Welders open a robot's wire feeder to thread wire and change rolls. It needs a door over one side and part of the top. Datum: middle of the case, underside, y toward the back, z up, in mm.
- The case is 244 long. The door rests on lips at y −91.5; above z 184 the end walls slope inward at 45° to z 216.
- Two hinges at x ±66, pin axis at y −18, z 222. Their leaves lie on the door's top at z 218, each with two M4 screws from above, at ±10 along x and 19 from the pin. Each hinge brakes with 2.5 N m.
- The fixed roof ends at y −17.
- Knobs inside reach y −66.
- It opens by 125°, and must stay open or shut by itself while the arm shakes it with 3 g. One hand opens it, by a bought M4 knob.
- 300 a year, tumbled before coating.

With braking hinges the door needs no latch, as long as it is light. It weighs 1.0 kg, with its centre of mass 111 mm from the pins. The arm's 3 g and the door's own weight together ask at most 1.0 × 9.81 × (3 + 1) × 0.111 = 4.4 N m, and the two hinges hold 5.

It is one sheet of DC01 with two 45° folds: a top strip for the hinges, a slope, and a side that runs down to 2 mm above the case's underside. The side lies flat against the lips and clears the knobs by 25 mm. The top strip stops 2 mm short of the roof.

I choose 2 mm sheet because a thinner panel of this size would bend in the tumbler. It also holds the four M4 clinch nuts for the hinge screws. The knob's hole is near the lower edge, at z 30, where the lever is long and the pull light.

CAD program (CadQuery, mm):

```python
"""Feeder door. As it lies when shut."""

import math

import cadquery as cq

CLEAR = {3: 3.4, 4: 4.5, 5: 5.5, 6: 6.6, 8: 9, 10: 11, 12: 13.5}

TRAY_LONG = 244
TRAY_HALF = 91.5
CASE_HIGH = 218
CASE_CHAMFER = 35
COVER_SHEET = 2  # roof and door are stiff enough to be tumbled
DOOR_KNOB = (0, -TRAY_HALF - COVER_SHEET, 30)
HINGE_X = (-66, 66)
LEAF_HOLES = [(-10, 19), (10, 19)]
HINGE_Y = -18

y = -TRAY_HALF - COVER_SHEET
mitre = COVER_SHEET * math.tan(math.radians(22.5))
outside = [
    (HINGE_Y - 1, CASE_HIGH),
    (y + CASE_CHAMFER, CASE_HIGH),
    (y, CASE_HIGH - CASE_CHAMFER),
    (y, 2),
]
inside = [
    (HINGE_Y - 1, CASE_HIGH - COVER_SHEET),
    (y + CASE_CHAMFER + mitre, CASE_HIGH - COVER_SHEET),
    (y + COVER_SHEET, CASE_HIGH - CASE_CHAMFER - mitre),
    (y + COVER_SHEET, 2),
]

door = (
    cq.Workplane("YZ")
    .polyline(outside + inside[::-1])
    .close()
    .extrude(TRAY_LONG / 2, both=True)
)

# the inside radius of a bend is one thickness
for corners, radius in ((outside[1:3], 2 * COVER_SHEET), (inside[1:3], COVER_SHEET)):
    for corner in corners:
        door = (
            door.edges("|X")
            .edges(cq.selectors.NearestToPointSelector((0, *corner)))
            .fillet(radius)
        )

leaf_screws = [(x - dx, HINGE_Y - dy) for x in HINGE_X for dx, dy in LEAF_HOLES]

result = (
    door.copyWorkplane(cq.Workplane("XY", origin=(0, 0, CASE_HIGH)))
    .pushPoints(leaf_screws)
    .hole(5.4, COVER_SHEET)
    .copyWorkplane(cq.Workplane("XZ", origin=DOOR_KNOB))
    .pushPoints([(0, 0)])
    .hole(CLEAR[4], COVER_SHEET)
)
```
